Under each rotor of a spraying drone a nozzle hangs on a 14 mm tube. We need the piece that fixes this tube to the arm, 1,800 a year.

Above is a flat aluminium seat, 35 mm wide, with two M3 threads 14.5 mm either side of the tube's axis. It is the foot of the clamp that grips the arm, and a 2 mm slit parts it between the threads. The clamp's 40.2 mm bore is drawn shut on the arm's 40 mm tube before our piece goes on, which brings the threads 0.6 to 1.2 mm closer together, or up to 2 mm on the thinnest tube, 39.85 mm: they lie 38 mm from the arm's axis, and swing in further than the edges of the bore. Their screws come from below, 22 mm long. The tube hangs straight down, its upper end 17 mm under the seat. A hose enters the tube through a slot that begins 73.5 mm under the seat, so stay above that.

Tube and nozzle weigh about 80 g. The real load is knocks from crop and hands on the nozzle, whose tip is 249 mm under the seat. Everything gets wet with spray.

Knocks act at the end of a long lever, so the piece needs a wide seat above and a long grip below. A cup, 41 mm across and 17 mm deep, spreads the load on the seat. From it a sleeve, 22 by 19 mm across at the top, holds the tube over 45 mm and ends 62 mm down, 11.5 mm short of the hose slot.

At this number a small mould pays, and glass-filled nylon is tough and light. The cup is cored from above to a 2.5 mm floor and walls of about 3 mm, with a cross of 2 mm ribs over its floor and a boss round each screw. The screw heads bear under the cup, beside the sleeve.

All sides have draft. The sleeve has only 0.5° a side, which leaves 2.1 mm of wall at the lower end of its flats, where 1° would leave 1.7 mm. A tapered bore would hold a straight tube at one end only, so it is moulded small and then opened to 14.1 mm, which leaves an even gap for the glue. This takes a flat-ended cutter: a drill's point, 4 mm long, would break through the 2.5 mm floor.

The screws pass through slots, 3.4 mm wide and 4.4 mm long toward the axis, with their middles 14.1 mm from it. Round 3.2 mm holes would let the threads come only 0.2 mm closer together, not 0.6 to 2 mm, and the screws would miss them once the clamp is shut; the slots allow 2.2 mm. Each head has a 6 mm washer, 0.5 mm thick, which leaves 4.5 mm of the screw for the thread. The washer's edge comes as near as 10.5 mm to the axis, so the sleeve has a flat on either side, 9.5 mm from the axis at the top. The flats run all the way down, to let the screws in and the part out of its mould.

The corner between sleeve and cup has a radius of 0.5 mm. A knock bends the part most just there, and glass-filled nylon cracks from a sharp corner. The radius ends 10 mm from the axis at the flats, so the washers still lie flat.

Spray that seeps in through the seat's slit would stay in the cup's four pockets, about 9 ml in all. Each pocket has a 3 mm drain hole through its floor, 14 mm from the axis and midway between the ribs.

The part in CadQuery (millimetres):

```python
"""Rod root."""

import math
import cadquery as cq


def tan(angle):
    return math.tan(math.radians(angle))


GLUE_PLAY = 0.1
ROOT_TOP_D, ROOT_CUP_H, ROOT_H, ROOT_WALL = 41, 17, 62, 2.5
ROOT_SLEEVE, ROOT_FILLET = (22, 19, 8.5), 0.5  # the sleeve's length, width and corner at the top; its flats clear the washers
ROOT_SLOT, ROOT_SLOT_Y = (4.4, 3.4), 14.1  # the seat's threads come up to 2 closer together as the clamp is shut
ROOT_DRAIN_D, ROOT_DRAINS = 3, [(x, y) for x in (9.9, -9.9) for y in (9.9, -9.9)]
ROD_D = 14


def sleeve_section(lean):
    length, width, corner = ROOT_SLEEVE
    return cq.Sketch().rect(length - 2 * lean, width - 2 * lean).vertices().fillet(corner - lean)


def pocket_section(plane, lean):
    """One quarter of the cup's coring, between the ribs, the rim and the wall around a slot."""
    rib = 1 + lean
    rim = ROOT_TOP_D / 2 - ROOT_WALL - 1.2 - lean
    seat, seat_y = 3.5 + lean, ROOT_SLOT_Y + 2 - (12 - 7) / 2
    diagonal = math.sqrt(0.5)
    return (
        plane.moveTo(rib, rib)
        .lineTo(math.sqrt(rim**2 - rib**2), rib)
        .threePointArc((rim * diagonal, rim * diagonal), (seat, math.sqrt(rim**2 - seat**2)))
        .lineTo(seat, seat_y)
        .threePointArc(
            (seat * diagonal, seat_y - seat * diagonal),
            (rib, seat_y - math.sqrt(seat**2 - rib**2)),
        )
        .close()
    )


def moulded_root():
    """The origin is on its top face; the cup is cored out from above, and a cross of ribs braces its floor."""
    top, foot = ROOT_TOP_D / 2, ROOT_TOP_D / 2 - ROOT_CUP_H * tan(6)
    root = (
        cq.Workplane("XZ")
        .polyline([(0, 0), (top, 0), (foot, -ROOT_CUP_H), (0, -ROOT_CUP_H)])
        .close()
        .revolve(360, (0, 0), (0, 1))
    )

    sleeve_h = ROOT_H - ROOT_CUP_H
    sleeve = (
        cq.Workplane("XY", origin=(0, 0, -ROOT_CUP_H))
        .placeSketch(
            sleeve_section(0),
            sleeve_section(sleeve_h * tan(0.5)).moved(cq.Location((0, 0, -sleeve_h))),
        )
        .loft()
    )
    root = root.union(sleeve)

    # The corner between sleeve and cup, where a knock bends the part most
    reach = ROOT_SLEEVE[0] / 2 + 1
    root = root.edges(
        cq.selectors.BoxSelector(
            (-reach, -reach, -ROOT_CUP_H - 0.1),
            (reach, reach, -ROOT_CUP_H + 0.1),
            boundingbox=True,
        )
    ).fillet(ROOT_FILLET)

    lean = ROOT_CUP_H * tan(0.55)
    for y in (ROOT_SLOT_Y, -ROOT_SLOT_Y):
        # the slots are narrowest under the washers
        slot = (
            cq.Workplane("XY", origin=(0, y, 0))
            .slot2D(ROOT_SLOT[0] + 2 * lean, ROOT_SLOT[1] + 2 * lean, 90)
            .workplane(offset=-ROOT_CUP_H)
            .slot2D(ROOT_SLOT[0], ROOT_SLOT[1], 90)
            .loft()
        )
        root = root.cut(slot)

    pocket_h = ROOT_CUP_H - ROOT_WALL
    pocket = pocket_section(cq.Workplane("XY"), 0)
    pocket = pocket_section(pocket.workplane(offset=-pocket_h, origin=(0, 0, 0)), pocket_h * tan(2)).loft()
    pockets = pocket.mirror("YZ", union=True).mirror("XZ", union=True)
    root = root.cut(pockets)

    for x, y in ROOT_DRAINS:
        drain = cq.Solid.makeCone(
            ROOT_DRAIN_D / 2,
            ROOT_DRAIN_D / 2 + ROOT_WALL * tan(0.55),
            ROOT_WALL,
            cq.Vector(x, y, ROOT_WALL - ROOT_CUP_H),
            cq.Vector(0, 0, -1),
        )
        root = root.cut(cq.Workplane(obj=drain))
    return root


rod = cq.Workplane("XY", origin=(0, 0, -ROOT_CUP_H)).circle((ROD_D + GLUE_PLAY) / 2).extrude(-ROOT_H)

result = moulded_root().cut(rod)
```
